- Covers a clamped seam between two links of a robot arm and keeps dust and splashes out, to IP54.
- It lies on a clamp 114 mm across and 12 mm wide, centred between two shoulders that stand 14 mm apart. The links are 116 mm across.
- On one side, or both, a foam seal's rim stands at 114.4 mm across.
- On three of the five seams the link on the other side turns, at up to 180°/s. It carries a smooth acetal land 114.2 mm across and 0.7 mm wide, just beside the clamp.
- It must come off and go back by hand whenever the clamp is opened.
- Sanding dust, grease and knocks from handling.
- 20,000 a year.

A closed band needs no fastener and has no joint to leak, so it is compression moulded in one piece from NBR, which stands grease.

Its bore is 111.7 mm for a 114 mm seat. That 2% of stretch holds it in place and presses its edges on the foam's rim and the acetal land. The land moves under it at only π × 57 = 179 mm/s.

The width is 13.9 mm in a 14 mm gap. It therefore reaches over the land, yet doesn't jam between the shoulders. At 2.35 mm thick it stands a little over 1 mm above the links once stretched, which gives fingers an edge to roll it off by. The section is a plain rectangle, so it can't be put on the wrong way round.

CAD program (build123d, mm):

```python
"""Large flat ring."""

from types import SimpleNamespace
from build123d import *

EDGE = 0.3
BAND, FLAT_RING_T = 14, 1.2
FLAT_RING_PROUD, FLAT_RING_GRIP, WRIST_RING_GRIP = 0.2, 1.15, 0.75  # the bands are drawn as moulded, 2% under their seats; stretched on, they stand about 1 proud
WRIST_SEAM, WRIST_BAND = 53.5, 8
WRIST_MOUTH = 50.8
SPIGOT_END = 58.7
SLIDE_R = 36.8
SLIDE_T = 0.8
BOARD_T = 1.6
MOUNT_T = 2
BOARD_STANDOFF = 10
LID_STANDOFF = 20
STAR_T = 2
SPRING_GAP = 1.2
CLUTCH_WASHER_T = 1
SHIM_T = 1.3  # under the clutch spring: chosen from 1 to 1.6 after running in, by the slip torque; 0.1 changes that by a tenth
REGISTER_GROOVE_W = 1.4
REGISTER_GROOVE = 0.75
REGISTER_LAND = 0.8
RING_T = 1.5
RING_GAP = 1.4
RING_HUB_H = 3.4
PIN_HEAD = 2.5
PIN_ROOT = 0.5
PIN_SPRING = SimpleNamespace(wire=0.3, outer=3, coils=18, free=20, fitted=11.5)
SPRING_BORE_L = 9
LID_WALL = 2.2
RECESS_DEPTH = 4.7


def joint_size(**sizes):
    """The sizes of one joint module, with the heights that follow from stacking its parts."""
    s = SimpleNamespace(**sizes)
    s.z_spline = s.z_gear + s.spline_h
    s.z_back = s.z_gear + s.gear_length
    s.z_seat = s.z_back + s.plate_t
    s.z_front_bearing = s.z_gear + s.pilot_h - s.bearing_w
    s.z_front_seal = s.z_front_bearing - SPRING_GAP - EDGE - s.seal_w
    s.z_register_seal = s.z_gear + s.pilot_h - REGISTER_LAND - REGISTER_GROOVE_W / 2
    s.z_cam = s.z_gear + s.pilot_h + 0.5
    s.z_rear_seal = s.z_seat - 1.2 - s.seal_w
    s.z_rear_bearing = s.z_rear_seal - EDGE - s.bearing_w
    s.z_stator = s.z_seat + 1
    s.z_stack = s.z_stator + s.winding
    s.z_shoulder = s.z_stack + s.stack
    s.z_rotor, s.z_rotor_end = s.z_stack - 1, s.z_shoulder + 1
    s.z_sleeve = s.z_shoulder + 1.2
    s.z_winding = s.z_shoulder + s.winding
    s.z_star = s.z_winding + 3.5
    s.z_clutch = s.z_star - CLUTCH_WASHER_T - SPRING_GAP
    s.z_shim = s.z_clutch - SHIM_T
    s.z_snap = s.z_star + STAR_T + CLUTCH_WASHER_T
    s.z_pin = s.z_star - 0.5 - PIN_HEAD
    s.z_pin_boss = s.z_pin - PIN_ROOT
    s.z_spring = s.z_pin - s.pin_shank + SPRING_BORE_L - PIN_SPRING.fitted
    s.pin_bore_l = s.z_pin_boss - s.z_spring + 0.9  # to the drill's point, in whose cone the spring stands
    s.z_mount = s.z_star + 9
    s.z_head = s.z_mount + MOUNT_T
    s.z_motor_ring = s.z_head - RING_GAP - RING_T
    s.z_hub_end = s.z_motor_ring - EDGE
    s.z_tube_bearing = s.z_hub_end - s.tube_bearing.bearing_w
    s.z_output_ring = s.z_head + BOARD_T + RING_GAP + RING_T
    s.z_tube_end = s.z_output_ring + RING_HUB_H
    s.z_board = s.z_head + BOARD_STANDOFF
    s.z_lid_boss = s.z_board + BOARD_T + LID_STANDOFF
    s.z_lid_screw = s.z_lid_boss + LID_WALL
    s.z_lid_edge = s.z_lid_screw + RECESS_DEPTH
    s.rim = Plane(Pos(0, 0, s.z_rim) * Rot(0, -s.rim_slope, 0))
    s.gear_angles = [(k + 0.5) * 360 / s.gear_screws for k in range(s.gear_screws)]
    s.output_angles = [(k + 0.5) * 360 / s.output_screws for k in range(s.output_screws)]
    s.star_r, s.hub_flat = s.pin_r - 2, s.clutch_r - s.snap_depth - 0.15
    s.register_seal_bore, s.brim_seal_bore = 2 * (s.register_r - REGISTER_GROOVE), 2 * (s.spline_r + 2)
    return s


LARGE = joint_size(
    name="Large", r=58, seam=72, z_mouth=-65, z_rim=39, rim_slope=17, blend=6,
    lid_taper=1.5, lid_round=6, post_r=50.5, post_angles=(45, 135, 225, 315),
    # size 25 strain wave gear with its crossed roller bearing
    z_gear=-58, gear_length=34, gear_r=55, spline_r=42.5, spline_h=15, teeth_r=31.8, register_r=32.5, brim_t=3, cam_h=9, roller=3.5,
    screw=4, gear_screws=12, gear_circle=51, gear_screw_l=30, gear_thread=8.5, output_screws=16, output_circle=35.5, output_screw_l=16, output_grip=9, counterbore=7.5,
    # shaft, 6805 bearings and seals
    z_face=-71.5, pilot_h=4.5, plate_t=4, shaft_r=12.5, bearing="6805", bearing_r=18.5, inner_ring_r=14.4, bearing_w=7, seal_r=16, seal_w=4, tube_r=8.5, tube_bore_r=7,
    shaft_bore_r=10, tube_bearing=SimpleNamespace(shaft_r=8.5, inner_ring_r=9.95, bearing_r=13, bearing_w=5),
    # motor, brake and wire ways
    stator_r=42.5, rotor_r=26, hub_r=21, stack=16, winding=6, clutch_r=16, washer_r=23.5, pin_r=48.5, star_ring=19.5, star_root=4.5, star_round=15,
    pin_d=7, pin_shank=18, pin_head_d=11,  # stopped at full speed, the star strikes with 2 kN
    room_r=54.5, post_web=3, mount_r=54.5, board_r=53.5, way_r=50.8, notch_r=42, window=(24, -12, 32),
    # The clutch spring gives 170 N, and is shimmed to slip at 1.35 Nm: 136 Nm on the joint, or 195 when the arm drives the gear, which bears 369 for a moment.
    # DIN 471 ring, DIN 988 shim; 170 N of preload outweigh the gear's 120 N of thrust
    snap_t=1.5, snap_depth=0.85, shim_r=22.5, clutch_spring_r=20.8, clutch_sheet=0.6, clutch_free=2.15, preload_sheet=0.7,
    rated=120, peak=150)
SMALL = joint_size(
    name="Small", r=38.5, seam=WRIST_SEAM, z_mouth=-WRIST_MOUTH, z_rim=24, rim_slope=19, blend=3,
    lid_taper=3, lid_round=8, post_r=31, post_angles=(60, 180, 300),
    # size 14 strain wave gear with its crossed roller bearing
    z_gear=-48.5, gear_length=25, gear_r=35, spline_r=25, spline_h=10, teeth_r=18.2, register_r=19, brim_t=2, cam_h=6, roller=2.5,
    screw=3, gear_screws=9, gear_circle=32, gear_screw_l=25, gear_thread=8, output_screws=8, output_circle=22, output_screw_l=12, output_grip=6, counterbore=6,
    # shaft, 6803 bearings and seals
    z_face=-SPIGOT_END, pilot_h=4, plate_t=3, shaft_r=8.5, bearing="6803", bearing_r=13, inner_ring_r=9.95, bearing_w=5, seal_r=11.5, seal_w=3, tube_r=6, tube_bore_r=4.75,
    shaft_bore_r=6.5, tube_bearing=SimpleNamespace(shaft_r=6, inner_ring_r=6.9, bearing_r=9, bearing_w=4),
    # motor, brake and wire ways
    stator_r=25, rotor_r=14.5, hub_r=11, stack=10, winding=4, clutch_r=11, washer_r=14.5, pin_r=29, star_ring=14.5, star_root=2.5, star_round=8,
    pin_d=5, pin_shank=15, pin_head_d=10,  # stopped at full speed, the star strikes with 1.2 kN
    room_r=35, post_web=5.5, mount_r=35, board_r=34.5, way_r=31.5, notch_r=25, window=(16, -8, 26),
    # The clutch spring gives 47 N, and is shimmed to slip at 0.24 Nm: 24 Nm on the joint, or 35 when the arm drives the gear, which bears 70 for a moment.
    # DIN 471 ring, DIN 988 shim; 60 N of preload outweigh the gear's 40 N of thrust
    snap_t=1.2, snap_depth=0.5, shim_r=15, clutch_spring_r=14.3, clutch_sheet=0.3, clutch_free=2.2, preload_sheet=0.4,
    rated=14, peak=28)
LARGE.pin_angle, LARGE.head_angle, LARGE.lead_angle = 180, 90, 208
SMALL.pin_angle, SMALL.head_angle, SMALL.lead_angle = 240, 120, 270
LARGE.plugs = {"J1": (-22, 0), "J2": (27, 0), "J3": (-5, -24), "J4": (-36, 16), "J5": (17, 29)}
SMALL.plugs = {"J1": (-18, 3), "J2": (13, 1.5), "J3": (-4, -13.5), "J4": (-14, -10), "J5": (4.5, 25)}
LARGE.leads = {"J1": 34, "J2": 66, "J3": 38, "J4": 32, "J5": 40}
SMALL.leads = {"J1": 30, "J2": 61, "J3": 58, "J4": 28, "J5": 40}


def outline(corners, plane=Plane.XY):
    """A polygon. A corner is (u, v), (u, v, chamfer) or (u, v, 0, radius)."""
    with BuildSketch(plane) as sketch:
        Polygon(*[c[:2] for c in corners], align=None)
        for c in (c for c in corners if len(c) > 2):
            corner = sketch.vertices().sort_by_distance((*c[:2], 0))[0]
            chamfer(corner, c[2]) if c[2] else fillet(corner, c[3])
    return sketch.sketch


def section(*corners):
    """Half the section of a round piece: corners are (radius, z)."""
    return outline(corners, Plane.XZ)


def turned(profile):
    with BuildPart() as part:
        revolve(profile, Axis.Z)
    return part.part


def ring_section(inner, outer, z0, z1):
    return section((inner, z0), (outer, z0), (outer, z1), (inner, z1))


def ring(inner, outer, z0, z1):
    return turned(ring_section(inner, outer, z0, z1))


def flat_ring_sizes(r):
    """Inner radius, outer radius and width of the rubber band over a seam."""
    outer = r + FLAT_RING_PROUD
    inner, width = (SLIDE_R + SLIDE_T - WRIST_RING_GRIP, WRIST_BAND) if r == SMALL.r else (outer - FLAT_RING_T - FLAT_RING_GRIP, BAND)
    return inner, outer, width - 0.1


r = LARGE.r

inner, outer, width = flat_ring_sizes(r)

result = ring(inner, outer, -width / 2, width / 2)
```
